A feed roller must press on timber and give way as its thickness changes. It hangs on a short swinging arm, and this spring pushes the arm down.

Seen from the roller's side, measured from the arm's pivot:
- The roller's axle is 51.4 mm to the left, 15° below level at rest and 3° above level at full lift.
- Wanted at the roller: about 150 N at rest, no more than 250 N at full lift.
- The axle's boss, 32 mm across, may be pushed from above.
- A fixed pin, 8 mm across, stands 32 mm to the left and 29.5 mm up.
- Along the pivot there are 21 mm between housing and arm.
- The arm's hub passes through the middle. It is up to 39 mm across, but flares to 45 mm over the last 3 mm before the arm.
- Dust, resin; many small strokes. 600 a year.

The hub leaves a ring-shaped space 21 mm long, which suits a torsion spring coiled round it. One 40 mm leg lies under the pin and the other presses on the axle's boss, so no end needs a hook. With the arm to the left, a left-hand coil is wound tighter by the load, as a torsion spring should be.

Wire of 5 mm, fitted on a mean radius of 23 mm with 2.6 turns, gives 0.29 N m per degree. Fitting winds it by 25°, for 147 N at the roller; the 18° of lift bring that to 245 N. The wire then sees 12.6 N m, about 1,030 MPa, which is work for spring steel.

At a fitted pitch of 5.4 mm the turns don't rub, and the coil is 19 mm long. It is 41 mm inside at rest and closes by about 0.9 mm at full lift, so it never grips the hub. It does lean on it: the forces on the two legs are up to 57° out of line, which leaves about 380 N on one side of the hub at full lift, so the hub is greased there. With the coil against the housing, its last turn still clears the hub's flare.

The program draws the spring free, as it is coiled: 2.54 turns, 42.3 mm inside, at a pitch of 5.55 mm. With the pin's leg level, the boss's leg rises at 13.7°, and fitting winds it up to 38.7°. Coiled to its fitted shape, the spring would hardly press at rest and would give only about 100 N at full lift.

CAD program (CadQuery, mm):

```python
"""Left hand spring, for an arm that points left (-x). Drawn free, as it is coiled; fitting winds it up by 25 degrees.

The origin is on the pivot's axis, level with the middle of the pin's leg; y is up, and z runs from the housing to the arm.
"""

import math
import cadquery as cq

LEFT = (-1, 0, 0)


def polar(r, angle, centre=(0, 0)):
    return centre[0] + r * math.cos(math.radians(angle)), centre[1] + r * math.sin(math.radians(angle))


CHAIN_SLACK = 0.2  # a chain along the arm drives the roller; the arm is this much shorter than the chain allows, to leave it slack
SWING = 51.6 - CHAIN_SLACK
SWING_REST = -15
SPRING_R = 23
SPRING_WIRE = 5
SPRING_PITCH = 5.4
SPRING_PRELOAD = 25  # degrees, wound up in fitting; the radius, pitch, tip and wrap are as fitted, with the arm at rest
SPRING_LEG = 40
CASE_AXLE_BOSS = 32
SPRING_TIP = SWING_REST + math.degrees(math.asin((SPRING_R + (SPRING_WIRE + CASE_AXLE_BOSS) / 2 - 0.1) / SWING))
SPRING_WRAP = 900 + SPRING_TIP
FREE_TIP, FREE_WRAP = SPRING_TIP - SPRING_PRELOAD, SPRING_WRAP - SPRING_PRELOAD
FREE_R = SPRING_R * SPRING_WRAP / FREE_WRAP  # the same wire in fewer turns


def make_arm_spring():
    rise = SPRING_PITCH * SPRING_WRAP / 360
    coil = cq.Wire.makeHelix(rise * 360 / FREE_WRAP, rise, FREE_R).rotate((0, 0, 0), (0, 0, 1), 90)
    spring = (
        cq.Workplane(cq.Plane((0, FREE_R, 0), (0, 1, 0), LEFT))
        .circle(SPRING_WIRE / 2)
        .sweep(coil, isFrenet=True)
    )
    ends = spring.faces("<Z").val(), spring.faces(">Z").val()
    for end, turn in zip(ends, (0, FREE_TIP)):
        leg = cq.Solid.extrudeLinear(end, cq.Vector(*polar(SPRING_LEG, turn), 0))
        spring = spring.union(cq.Workplane(obj=leg))
    return spring


result = make_arm_spring().mirror("YZ")
```
